I need one half of a split yoke that hangs a turning hook from a hand hoist. Two identical halves close face to face, one turned half a turn about the swivel axis. How they are held together is up to you.

Take the underside of the hook's head, on the swivel axis, as datum. The head is 25 mm across and 9 mm high. Below it is a 16 mm neck, 11 mm long, with 1.2 mm radii at both ends, then a 22 mm shoulder. The hook must turn freely with about 1 mm of end play. A latch swings 16 mm below the datum, so stay above it.

The hoist's 14 mm pin crosses the axis no more than 47 mm above the datum and has 45 mm free along its length. A hanger 12 mm thick, rounded to 16 mm radius about the pin, sits centrally on it and must rock. The pair carries 14.7 kN, and 22.1 kN at proof. Outdoor use; 40,000 halves a year.

At 40,000 a year a forging die pays, so this is 42CrMo4, drop forged with the pull along the pin and 5° of draft, then quenched and tempered. The joint face, seat and holes are milled.

The 11 mm neck less 1 mm of play gives a ledge 10 mm thick. Its bore is 16.6 mm, chamfered 0.9 mm to make room for the neck radius, and the pocket above is 26 mm by 10.5 mm. The ear starts 7 mm from the joint, so the pair leaves a 14 mm slot for the hanger, and its rim ends at 21.5 mm: 43 mm of the 45. The 14.3 mm pin hole is 42 mm above the datum, which leaves 9 mm of steel over the pocket and lets the hanger's round end clear the slot floor.

The ledge is nearer the joint than the ear, so the load spreads the halves at the bottom. Two side lugs, level with the ledge and drilled 6.2 mm for rivets, hold them there.

The part in FreeCAD (millimetres):

```python
"""Yoke half: y runs up the swivel axis from the underside, 10 mm below the datum, and z along the pin from the joint face."""

import FreeCAD as App
import Part
from FreeCAD import Vector
from math import radians, sqrt, tan

DRAFT, STOCK = 5, 1  # of the forgings
YOKE_W, YOKE_T, YOKE_EDGE, SEAM = 30.5, 19.5, 1.5, 0.6
PIN_Y, PIN_HOLE, PIN_CHAMFER = 52, 14.3, 0.6  # slip fit, when painted, on the hoist's 14 mm top pin
RIM_D, RIM_TOP, RIM_DRAFT, RIM_EDGE = 23, 21.5, 12, 0.8
SLOT_W, SLOT_ROOT, SLOT_CORNER, EAR_EDGE = 14, 29.5, 34, 1
LUG_X, LUG_R, LUG_T, LUG_BLEND, RIVET_HOLE = 23, 9.5, 7.5, 2.5, 6.2
BORE_D, LEDGE, BORE_CHAMFER, MOUTH_CHAMFER = 16.6, 10, 0.9, 1.5  # the greased ledge carries the hook's head on a ring 3 wide
POCKET_D, POCKET_H, POCKET_FILLET = 26, 10.5, 0.5

X, Y, Z = Vector(1, 0, 0), Vector(0, 1, 0), Vector(0, 0, 1)


def edges_in(shape, low, high):
    """The edges whose centres lie in the box between two corners."""
    box = App.BoundBox(*low, *high)
    return [e for e in shape.Edges if box.isInside(e.CenterOfMass)]


def ear_slot():
    """What the slot between the ears takes from one half."""
    slot = Part.Face(Part.makePolygon([
        Vector(-YOKE_W, 2 * SLOT_ROOT - SLOT_CORNER, -SLOT_W / 2),
        Vector(-YOKE_W, 2 * PIN_Y, -SLOT_W / 2),
        Vector(-YOKE_W, 2 * PIN_Y, SLOT_W / 2),
        Vector(-YOKE_W, SLOT_CORNER, SLOT_W / 2),
        Vector(-YOKE_W, 2 * SLOT_ROOT - SLOT_CORNER, -SLOT_W / 2),
    ])).extrude(X * (2 * YOKE_W))
    corner = Vector(0, SLOT_CORNER, SLOT_W / 2)
    return slot.makeFillet(YOKE_EDGE, [e for e in slot.Edges if e.CenterOfMass.isEqual(corner, 0.01)])


def yoke_body():
    """The forged shape of a yoke half, with stock on the joint face."""
    # the wedges taper along their own y, which is then turned up to z
    lug_h = LUG_T + STOCK
    lug_in = lug_h * tan(radians(DRAFT))
    lug_bar = Part.makeWedge(-LUG_X, -STOCK, -2 * LUG_R, -2 * LUG_R + lug_in, -LUG_X,
                             LUG_X, LUG_T, 0, -lug_in, LUG_X).rotated(Vector(), X, 90)
    lug_ends = []
    for side in (1, -1):
        centre = Vector(side * LUG_X, LUG_R, -STOCK)
        end = Part.makeCone(LUG_R, LUG_R - lug_in, lug_h, centre, Z, 180)
        lug_ends.append(end.rotated(centre, Z, -90 * side))

    yoke_h = YOKE_T + STOCK
    yoke_in = yoke_h * tan(radians(DRAFT))
    shank = Part.makeWedge(-YOKE_W / 2, -STOCK, -PIN_Y, -PIN_Y, -YOKE_W / 2 + yoke_in,
                           YOKE_W / 2, YOKE_T, 0, -yoke_in, YOKE_W / 2 - yoke_in).rotated(Vector(), X, 90)
    crown = Part.makeCone(YOKE_W / 2, YOKE_W / 2 - yoke_in, yoke_h, Vector(0, PIN_Y, -STOCK), Z, 180)
    body = shank.multiFuse([crown, lug_bar] + lug_ends).removeSplitter()

    roots = edges_in(body, (-YOKE_W / 2, LUG_R / 2, 0), (YOKE_W / 2, 2 * LUG_R, LUG_T + 1))
    body = body.makeFillet(LUG_BLEND, roots)
    body = body.makeFillet(YOKE_EDGE, [e for e in body.Edges if e.BoundBox.ZMax > 0])
    body = body.makeChamfer(STOCK + SEAM, [e for e in body.Edges if e.BoundBox.ZMax < -STOCK / 2])

    rim_h = 2 * (RIM_TOP - YOKE_T)
    rim = Part.makeCone(RIM_D / 2 + rim_h * tan(radians(RIM_DRAFT)), RIM_D / 2, rim_h,
                        Vector(0, PIN_Y, RIM_TOP - rim_h))
    body = body.fuse(rim)
    rim_circles = edges_in(body, (-1, PIN_Y - 1, YOKE_T - 1), (1, PIN_Y + 1, RIM_TOP + 1))
    body = body.makeFillet(RIM_EDGE, rim_circles)

    body = body.cut(ear_slot())
    ear_edges = edges_in(body, (-YOKE_W, SLOT_ROOT, SLOT_W / 4), (YOKE_W, 2 * PIN_Y, SLOT_W / 2 + 0.1))
    return body.makeFillet(EAR_EDGE, [e for e in ear_edges if e.BoundBox.YLength > 0.1])


bore, pocket = BORE_D / 2, POCKET_D / 2
stock = Part.makeBox(4 * LUG_X, 4 * PIN_Y, 2 * STOCK, Vector(-2 * LUG_X, -2 * PIN_Y, -2 * STOCK))
lower = Part.makePolygon([
    Vector(0, 0, 0),
    Vector(bore + MOUTH_CHAMFER, 0, 0),
    Vector(bore, MOUTH_CHAMFER, 0),
    Vector(bore, LEDGE - BORE_CHAMFER, 0),
    Vector(bore + BORE_CHAMFER, LEDGE, 0),
    Vector(pocket - POCKET_FILLET, LEDGE, 0),
])
corner = Part.Arc(
    Vector(pocket - POCKET_FILLET, LEDGE, 0),
    Vector(pocket - POCKET_FILLET * (1 - sqrt(0.5)), LEDGE + POCKET_FILLET * (1 - sqrt(0.5)), 0),
    Vector(pocket, LEDGE + POCKET_FILLET, 0),
).toShape()
upper = Part.makePolygon([
    Vector(pocket, LEDGE + POCKET_FILLET, 0),
    Vector(pocket, LEDGE + POCKET_H, 0),
    Vector(0, LEDGE + POCKET_H, 0),
    Vector(0, 0, 0),
])
seat = Part.Face(Part.Wire(lower.Edges + [corner] + upper.Edges)).revolve(Vector(0, 0, 0), Y, 360)

half = yoke_body().cut(stock).cut(seat)
half = half.cut(Part.makeCylinder(PIN_HOLE / 2, 2 * RIM_TOP, Vector(0, PIN_Y, -STOCK)))
sink = PIN_HOLE / 2 + PIN_CHAMFER
half = half.cut(Part.makeCone(0, sink, sink, Vector(0, PIN_Y, RIM_TOP - sink)))
for x in (LUG_X, -LUG_X):
    half = half.cut(Part.makeCylinder(RIVET_HOLE / 2, 2 * RIM_TOP, Vector(x, LUG_R, -STOCK)))

result = half
Part.show(result)
```
